- Catches stones and clippings that escape under the front or rear edge of a mower's steel blade housing.
- Datum: a row of three M6 bolts in the housing's upright lip, at the middle and 150 to each side.
- The lip is 383 wide and 4 thick; its lower edge is 38 below the bolts. This part hangs on its outer face, under a clamping strip 22 high and centred on the bolts.
- Blade tips pass 16 inside that outer face, just above the lip's lower edge. Pushed inward by a stump, the part must not reach them.
- At the lowest cut the lip's edge is 16.5 off the ground.
- Sun, wet grass, constant bending. 600 a year.

It has to give way to stumps and spring back, so it is 5 mm natural rubber sheet. Plain natural rubber cracks outdoors where it bends, from ozone and sunlight, so the sheet must be a grade filled with carbon black and protected with antiozonant. The outline is flat, and a steel-rule die cuts it with its holes in one stroke.

The length below the bolts settles the design. At 51 mm it hangs 13 below the lip. Folded flat underneath, it reaches 13 inward from the outer face, 3 short of the blade tips. It also stays 3.5 off the ground at the lowest cut, so it doesn't drag.

Above the bolts it rises 11 mm, level with the clamping strip's upper edge, which makes 62 in all. At 370 wide it stays about 6.5 inside each end of the lip. The three holes are 6.6 across, and the corners have a 4 mm radius.

CAD program (CadQuery, mm):

```python
"""Flap."""

import cadquery as cq

CLEAR = {3: 3.4, 4: 4.5, 5: 5.5, 6: 6.6, 8: 9, 10: 11, 12: 13, 14: 15.5}  # clearance holes
FLAP_W = 370
FLAP_H = 62
FLAP_T = 5
STRIP_H = 22
FLAP_BOLTS = (-150, 0, 150)
height = FLAP_H
thickness = FLAP_T

result = (
    cq.Workplane("XY")
    .center(0, (STRIP_H - height) / 2)
    .rect(FLAP_W, height)
    .extrude(thickness)
    .edges("|Z")
    .fillet(4)
    .cut(
        cq.Workplane("XY")
        .pushPoints([(x, 0) for x in FLAP_BOLTS])
        .circle(CLEAR[6] / 2)
        .extrude(thickness)
    )
)
```
